Insulation for the top of a chiller's tank lid, at -15 °C in a 28 °C room. Heat gain through it: 10 W at most.

From the tank's centre, in mm:
- Lid 266 × 214, to be covered past its edges.
- Pump plate 122 × 113, corner radius 7, at (11.5, -11.5); it has its own insulation.
- Filler socket, 42 across, at (-83, 72).
- Sensor nuts, up to 20.8 across, at (-70, -52) and (-75, -20).
- 8 mm tubes at (101, -79) and (87, -58), brazed to the pipework above before the insulation goes on.
- Lagged pipe, 24 across, at (145, -58).
- Ten screw heads, 8 × 3.1 high, along the lid's edge.
- Case sides y = ±111.5, narrowed by flanges to ±108.4 beyond x = 138 and ±109.8 before x = -136.

Annual quantity: 2,000.

With 10 mm of closed-cell foam, about 0.04 m² of covered lid gains 0.04 × 3.7 × 43 = 6 W, inside the limit.

The pad is 286 × 222 mm, so it overhangs the lid by 10 mm at the ends and 4 mm at the sides. Its 17 mm corners clear the case flanges.

Openings follow what stands on the lid. The pump plate's is cut to size, so no bare strip of cold steel remains. The socket has 1 mm a side, the tubes too, and the sensor nuts get 21 mm holes. A round bite in the rear edge passes the lagged pipe.

The ten screw heads get no holes. The foam is soft enough to press down over them, and about 7 mm remains above each. All cuts are square through one sheet, which a steel-rule die makes in one stroke.

The two 8 mm tubes have no free end to pass through their holes, so the pad is slit from each of these holes straight back, one slit to the rear edge (37 mm) and one into the bite (41 mm). The die cuts both in the same stroke. As the pad is fitted, the slits are opened round the tubes and glued shut.

The model, in OpenSCAD:

```openscad
// Lid foam.

$fn = 96;

PORT_Y = [-34, 11];
FILLER = [112, 72];
SOCKET_D = 42;
TANK_X = 195;
RIM_SIZE = [266, 214];
FOAM = 10;
LAG_SIZE = [RIM_SIZE[0] + 2 * FOAM, 222];
PROBE = [125, -52];
FLOAT = [120, -20];
PUMP = [TANK_X, (PORT_Y[0] + PORT_Y[1]) / 2];
PUMP_SHIFT = 11.5;
HATCH = [PUMP[0] + PUMP_SHIFT, PUMP[1]];
PLATE_SIZE = [122, 113];
STUB_Y = -58;
COIL = [8, 0.8, 24];
COIL_Y = 79;
TAILS = [[296, -COIL_Y], [282, STUB_Y]];
DROP_X = 340;
LAGGED_D = 24;
SLIT = 0.5; // as drawn; the die's rule takes no foam out

// Places in the case, measured from the tank's middle.
function on_tank(points) = [for (p = points) [p[0] - TANK_X, p[1]]];

// Round holes, as discs to cut from a sketch.
module holes(d, points) {
    for (p = points)
        translate(p)
            circle(d = d);
}

module rounded_rectangle(size, r) {
    offset(r = r)
        square([size[0] - 2 * r, size[1] - 2 * r], center = true);
}

// The pad's outline, with the bite for the lagged pipe.
module lagging() {
    difference() {
        rounded_rectangle(LAG_SIZE, 17);
        holes(LAGGED_D + 1, on_tank([[DROP_X, STUB_Y]]));
    }
}

module pad() {
    linear_extrude(height = FOAM)
        difference() {
            lagging();
            translate(on_tank([HATCH])[0])
                rounded_rectangle(PLATE_SIZE, 7);
            holes(SOCKET_D + 2, on_tank([FILLER]));
            holes(21, on_tank([PROBE, FLOAT]));
            holes(COIL[0] + 2, on_tank(TAILS));
            // Slits from the tubes' holes straight back, to the rear edge and into the bite.
            for (p = on_tank(TAILS))
                translate([p[0], p[1] - SLIT / 2])
                    square([LAG_SIZE[0] / 2, SLIT]);
        }
}

pad();
```
